- Job: the moving trailing edge of a drone's right wing, for pitch and roll.
- Datum: the hinge line on the wing's upper surface; y aft, z up.
- Hinge: a flexible tape glued over the line. The wing's skin ends 0.5 mm ahead of it.
- The hinge line is swept 15.3°. The bay lies between the aircraft's centre section and the wing's tip, whose edges run fore and aft, and is 497.7 mm wide, measured square to the centreline.
- The wing is about 9 mm deep at the hinge, and its trailing edge lies 37.6 mm aft.
- A nylon horn sits on the underside, 263 mm from the inboard end. It has two pegs of 2.8 mm, 3 long, at y = 11 and 19.
- Motion: 25° up and down. Air load: about 0.1 N m about the hinge.
- Outdoors, -10 to 40 °C. Build rate: 60 a year.

With only 0.1 N m to carry, lightness and straightness matter most. I saw it from cedar with the grain along the span. The section is about 175 mm² and the length 509 mm, so at 0.37 g/cm³ it weighs some 33 g. A moulded shell would need a tool and a core to do the same.

The section has four flat faces, so a bevelled strip gives the whole shape. It is about 8 mm deep at the nose and 1.8 mm at the trailing edge, since a sharper edge in cedar would splinter. The hinge is at the top, so the nose swings toward the wing when the surface goes down. I cut it back by about 35°, more than the 25° of travel.

Both ends are mitred to the sweep, so they stand parallel to the flow. Two 3 mm holes, 3.5 mm deep, take the horn's pegs and leave the glue some room. Paint keeps the damp out.

CAD program (FreeCAD, mm):

```python
"""Right elevon."""

import math

import FreeCAD as App
import Part
from FreeCAD import Vector

HALF_SPAN = 1410
FOLD_X = 517  # the wings fold here
FOLD_GAP = 1
TIP_X = 1014  # the tips fold here
WALL = 0.9  # skins as formed from 1 mm sheet; the wings' come up to 0.2 thicker from 1.2 mm
BOND = 0.15  # glue line of printed strips, frames and ledges
LEADING_Y = [(0, -377), (40, -363), (80, -335), (120, -302), (160, -268), (200, -243), (250, -219), (350, -174), (517, -99), (800, 27), (1100, 161), (1410, 300)]
LEADING_Z = [(0, 238), (200, 239), (350, 237), (517, 233), (800, 226), (1000, 222), (1120, 221), (1220, 224), (1320, 230), (1410, 236)]
ROOT_TRAILING = (240, 120)
FOLD_TRAILING = (FOLD_X, 247)
KINK = (1151, 421)
RAKE = (1342, 375)
TIP = (HALF_SPAN, 300)
TRAILING_Z = [(0, 235), (120, 235), (240, 235), (350, 237), (517, 240), (800, 246), (1013, 249), (1151, 250), (1342, 247), (1410, 237)]
HALF_THICKNESS = [(0, 26), (150, 24), (350, 22), (517, 21), (800, 17), (1000, 14), (1151, 11), (1280, 6), (1360, 2), (1410, 0)]
CAMBER = 0.16  # of the half thickness, reflexed behind REFLEX of the chord
REFLEX = 0.8
ELEVON_END = TIP_X - 4
ELEVON_CHORD = 39
ELEVON_GAP = 2.5
ELEVON_SECTION = [(0.5, 0.3), (37.6, -1), (37.6, -2.8), (6.3, -7.8)]  # aft of the hinge and above it
HORN_PEGS, PEG_D, PEG_L = (11, 19), 3, 3
SERVO_X = 770
ARM_START = 1.1
ARM_T = 3


def fair(table):
    """A batten through a table of offsets: a natural cubic spline."""
    table = [(-a, b) for a, b in table[:0:-1]] + table
    a, b = zip(*table)
    h = [q - p for p, q in zip(a, a[1:])]
    lean, load = [0], [0]
    for i in range(1, len(h)):
        pivot = 2 * (h[i - 1] + h[i]) - h[i - 1] * lean[-1]
        load.append((6 * ((b[i + 1] - b[i]) / h[i] - (b[i] - b[i - 1]) / h[i - 1]) - h[i - 1] * load[-1]) / pivot)
        lean.append(h[i] / pivot)
    bend = [0] * len(a)
    for i in range(len(h) - 1, 0, -1):
        bend[i] = load[i] - lean[i] * bend[i + 1]

    def value(v):
        i = min(max(sum(k <= v for k in a) - 1, 0), len(h) - 1)
        t = (v - a[i]) / h[i]
        return (1 - t) * b[i] + t * b[i + 1] + h[i] ** 2 / 6 * (((1 - t) ** 3 - 1 + t) * bend[i] + (t**3 - t) * bend[i + 1])

    return value


leading_y, leading_z, trailing_z, half_thickness = (fair(t) for t in (LEADING_Y, LEADING_Z, TRAILING_Z, HALF_THICKNESS))


def blend(a, b, radius):
    """The larger of a and b, with the corner rounded."""
    return max(a, b) + max(radius - abs(a - b), 0) ** 3 / (6 * radius**2)


def line_at(p, q, x):
    return p[1] + (q[1] - p[1]) * (x - p[0]) / (q[0] - p[0])


def trailing_y(x):
    """The trailing edge with its kinks eased: the sections are laid out to it."""
    y = blend(ROOT_TRAILING[1], line_at(ROOT_TRAILING, FOLD_TRAILING, x), 25)
    y = -blend(-y, -line_at(FOLD_TRAILING, KINK, x), 12)
    y = -blend(-y, -line_at(KINK, RAKE, x), 45)
    return -blend(-y, -line_at(RAKE, TIP, x) - 8, 25)


def nose_y(x):
    return leading_y(x) + WALL


def inside_z(x, y):
    """Height of the inner face of the upper skin, outboard of the fold."""
    s = max(y - nose_y(x), 0) / (trailing_y(x) - nose_y(x))
    t, ahead = max(half_thickness(x), 0), max(1 - s, 0)
    middle = leading_z(x) + (trailing_z(x) - leading_z(x)) * s
    middle += CAMBER * t * 9.5 * s * ahead * (REFLEX - s)
    return middle + 2.85 * t * math.sqrt(s) * ahead**1.25 * (1 - 0.08 * math.exp(-s / 0.1)) + BOND * (0.3 + min(s, 1))


def hinge_y(x):
    return line_at(FOLD_TRAILING, KINK, x) - ELEVON_CHORD


HINGE_SWEEP = math.atan2(KINK[1] - FOLD_TRAILING[1], KINK[0] - FOLD_TRAILING[0])
ELEVON_ROOT = FOLD_X + ELEVON_GAP - FOLD_GAP / 2
HINGE_ENDS = [Vector(x, hinge_y(x), inside_z(x, hinge_y(x)) + WALL) for x in (ELEVON_ROOT, ELEVON_END)]
ELEVON_L = (HINGE_ENDS[1] - HINGE_ENDS[0]).Length
# the servo's shaft is square to the hinge at SERVO_X
HORN_X = (SERVO_X - ELEVON_ROOT) * ELEVON_L / (ELEVON_END - ELEVON_ROOT) + ARM_START + ARM_T / 2
ELEVON_UNDER = ELEVON_SECTION[:1:-1]

# the ends are cut along the line of flight, so the section is drawn on the slanted root end
points = [Vector(y * math.tan(HINGE_SWEEP) - ELEVON_L / 2, y, z) for y, z in ELEVON_SECTION]
strip = Part.Face(Part.makePolygon(points + points[:1])).extrude(Vector(ELEVON_L, 0, 0))
for y in HORN_PEGS:
    top = line_at(*ELEVON_UNDER, y) + PEG_L + 0.5
    strip = strip.cut(Part.makeCylinder(PEG_D / 2, top + 20, Vector(HORN_X - ELEVON_L / 2, y, -20)))

result = strip.mirror(Vector(0, 0, 0), Vector(1, 0, 0))
Part.show(result)
```
